A lift plate comes down onto two rubber buffers, and each buffer needs a post to stand on. Please design that post; the yearly need is 200.

It stands on a 12 mm aluminium deck, over a 6.6 mm hole through which an M6 × 20 screw comes from below. The buffer is 16 mm across and 8 mm high, with an M6 stud 10 mm long. Its top must be 78 mm above the deck. If the drive pushes the loaded plate down with its full force, one post sees 3.6 kN in compression.

A toothed belt runs past, with its teeth about 15 mm from the post's axis. Indoors, dry.

The buffer's top is at 78 mm and the buffer takes 8 mm of that, so the post is 70 mm long. Plain 16 mm round bar in S235 supports the whole buffer and leaves about 7 mm to the belt's teeth.

Strength doesn't decide the diameter. At the threads, 173 mm² remains, and 3.6 kN gives 21 MPa. The foot presses on the aluminium around its 6.6 mm hole with 22 MPa.

Both ends are faced square on the lathe and tapped M6, 16 mm deep. The screw enters 8 mm and the stud 10 mm, so neither bottoms. With both ends alike, the post can't be fitted upside down. Zinc plating protects it.

The model, in FreeCAD:

```python
"""Lift stop."""

import FreeCAD as App
import Part
from FreeCAD import Vector

DECK_TOP = 265
PILLAR_D = 16
PILLAR_TAP = 16
BUFFER_H = 8
PLATE_Z = 343
PITCH = {3: 0.5, 4: 0.7, 5: 0.8, 6: 1, 8: 1.25}
DOWN = Vector(0, 0, -1)


def blind_tap(m, depth):
    """A thread of that depth, drilled three pitches deeper."""
    thread = Part.makeCylinder(m / 2, depth, Vector(0, 0, 0), DOWN)
    drill = Part.makeCylinder(round(m - PITCH[m], 1) / 2, depth + 3 * PITCH[m], Vector(0, 0, 0), DOWN)
    return thread.fuse(drill).removeSplitter()


def make_pillar(length):
    """Round bar, tapped at both ends."""
    bar = Part.makeCylinder(PILLAR_D / 2, length)
    tap = blind_tap(6, PILLAR_TAP)
    top = tap.translated(Vector(0, 0, length))
    bottom = tap.rotated(Vector(0, 0, 0), Vector(1, 0, 0), 180)
    return bar.cut(top).cut(bottom)


LIFT_STOP_L = PLATE_Z - BUFFER_H - DECK_TOP

result = make_pillar(LIFT_STOP_L)
Part.show(result)
```
